The two end frames of our 4 m grinding bench need tying together low down at the rear. Each frame has an upright steel post there, 100 mm wide front to back. The facing sides of the posts are 3,930 mm apart, and the tie's centreline sits 330 mm above the floor, in the middle of the posts' width. If the travelling carriage runs into its end stop it pushes the frame along the bench with 2,100 N; assume all of that could pass through the tie, either way. One control cable will lie along its top. It lives in spray and grit. Twelve a year.

At almost 4 m long, buckling decides this part. A 25 mm square tube with 2 mm wall would buckle at about 2.2 kN with pinned ends, which is no margin over 2.1 kN. A 50 x 50 x 2.5 mm tube has I of about 169,000 mm⁴ and holds π² x 210,000 x 169,000 / 3,930² = 23 kN.

It weighs about 3.6 kg a metre, and sags about 3 mm at most under its own weight. The top, flat over 40 mm, gives the cable somewhere to lie.

The material is S235 hollow section, sawn square to 3,930 mm. Both ends land inside the 100 mm width of the posts and are welded all round, which also seals the tube. Paint does the rest.

CAD program (CadQuery, mm):

```python
"""Stringer, drawn standing on end: z runs along its length, from the middle of one sawn end."""

import cadquery as cq

LENGTH = 4150
TUBE_W, TUBE_H, TUBE_WALL, TUBE_R = 100, 50, 2.5, 5
BASE_X = 60
SQUARE_TUBE = (TUBE_H, TUBE_H, TUBE_WALL, TUBE_R)
STRINGER = SQUARE_TUBE, LENGTH - 2 * BASE_X - TUBE_W


def tube(section, length):
    w, h, wall, r = section
    bore = (
        cq.Workplane("XY")
        .rect(w - 2 * wall, h - 2 * wall)
        .extrude(length)
        .edges("|Z")
        .fillet(r - wall)
    )
    return cq.Workplane("XY").rect(w, h).extrude(length).edges("|Z").fillet(r).cut(bore)


result = tube(*STRINGER)
```
